In an incubator shaker, the insulated chamber rests on a sheet-metal deck above the machine bay. The cabinet's front frame holds the deck's front edge. At the back it needs a support under each corner, and this part is that support.

- It stands on the cabinet's mild steel floor. The deck's underside is 223.8 mm above that floor.
- The deck comes down onto it from above, together with the chamber.
- Room on the floor: 29 mm sideways and 33 mm front to back, between a foot's nut, the mains tray and the floor's bends.
- Load: take the whole machine's 184 kg, or 1.8 kN, on one support as a safe upper limit.
- Condensate may drip on it.
- Two per machine, 1,200 a year.

This is a short column with a load on top, so I saw it from 19.05 mm square steel tube with a 1.5 mm wall. The only cuts are the two square ends, 223.8 mm apart.

The section has 19.05² - 16.05² = 105 mm² of steel. Even the full 1.8 kN gives only 1,800 / 105 = 17 MPa. Buckling is no concern either: with its top free to move, the post's elastic buckling load is π² × 210,000 × 5,445 / (2 × 223.8)² = 56 kN. The steel yields before that, at 105 × 235 = 25 kN, so 25 kN is the most that the post could hold, still over 13 times the load.

Mild steel lets it be welded to the floor, and the square foot gives four straight seams. At least 4 mm stays free on each side within the 29 × 33 mm space. The top has no plate or hole, because the deck only lies on it. It is powder coated together with the floor, which also covers the welds.

The model, in build123d:

```python
"""Deck post."""

from build123d import *

BOTTOM = 54
SKIN = 1.21
LINER_T = 1.21
BASE_T = 4.76
BASE_Z = BOTTOM + BASE_T
DECK_POST = (19.05, 1.5)
FLOOR = 325
FLOOR_SLAB = 40
DECK_Z = FLOOR - LINER_T - FLOOR_SLAB


def make_box_tube(w, h, wall, length):
    with BuildPart() as tube:
        with BuildSketch():
            Rectangle(w, h)
            Rectangle(w - 2 * wall, h - 2 * wall, mode=Mode.SUBTRACT)
        extrude(amount=length)
    return tube.part


side, wall = DECK_POST

result = make_box_tube(side, side, wall, DECK_Z - SKIN - BASE_Z)
```
